Customers plug their gripper's wires and air into the side of a robot's forearm. The outlets need a carrier over a window in the cast cover there.

Datum: the cover's rear M4 thread; x forward, y up.
- Other M4 threads: (54, ±37).
- Window: x = 7 to 54, y = −36 to 31, with rounded corners.
- The cover's edges are at x = −7 and y = ±47.5. Keep clear of screw recesses of R7 at (−1.5, ±42).
- One round socket: Ø31.75 body, 38 mm square flange behind the carrier, four M3 screws from behind on a 29.4 mm square, Ø38 cap in front.
- Two M10 bulkhead unions, with nuts 16 mm across flats behind.
- Plugging and unplugging by hand, indoors. It must come off with its outlets connected.
- 400 a year.

Everything here is flat, so a laser-cut plate does it. I choose 3 mm DC01 steel because the socket's M3 screws need thread in the plate itself: 3 mm gives six turns. It is tapped in a jig and painted.

The plate is 66 × 88 mm and overlaps the window by 6 mm or more on every side. Its two rear corners are cut off at a slant, which keeps it just clear of the cover's screw recesses.

The socket's hole, Ø32.3, is at (31, −14), low in the window, where its 38 mm flange fits through. The unions have Ø10.5 holes at (18, 20) and (43, 20). They are 25 mm apart, and about 36 mm from the socket's centre, which leaves about 9 mm between them and the Ø38 cap. Three screws hold the plate, and the window lets the connected outlets pass when it comes off. There is no gasket, so the joint does not keep out mist.

CAD program (CadQuery, mm):

```python
"""User plate. The origin lies 117 mm behind the brief's datum, so the rear M4 screw is at (117, 0). x is forward, y up; z = 0 is the back, which lies on the cover."""

import cadquery as cq

CLEAR = {3: 3.4, 4: 4.5, 5: 5.5, 6: 6.6, 8: 9, 10: 11}

USER_FIXING = [(u, v) for u in (-14.7, 14.7) for v in (-14.7, 14.7)]
USER_HOLE = 32.3
UNION_D = 10
USER_PLATE_T, USER_PLATE_R = 3, 2
USER_PLATE = [(113, -27), (131, -42), (175, -42), (175, 42), (131, 42), (113, 27)]  # centres of the corner radii
USER_SCREWS, USER_SOCKET, USER_UNIONS = [(117, 0), (171, -37), (171, 37)], (148, -14), [(135, 20), (160, 20)]
SOCKET_SCREWS = [(USER_SOCKET[0] + u, USER_SOCKET[1] + v) for u, v in USER_FIXING]
SOCKET_SCREW_D = 3

result = (
    cq.Workplane("XY")
    .polyline(USER_PLATE)
    .close()
    .offset2D(USER_PLATE_R, "arc")
    .extrude(USER_PLATE_T)
    .faces(">Z")
    .workplane(origin=(0, 0, 0))
    .pushPoints(USER_SCREWS)
    .hole(CLEAR[4])
    .pushPoints([USER_SOCKET])
    .hole(USER_HOLE)
    .pushPoints(USER_UNIONS)
    .hole(UNION_D + 0.5)
    .pushPoints(SOCKET_SCREWS)
    .hole(SOCKET_SCREW_D)
)
```
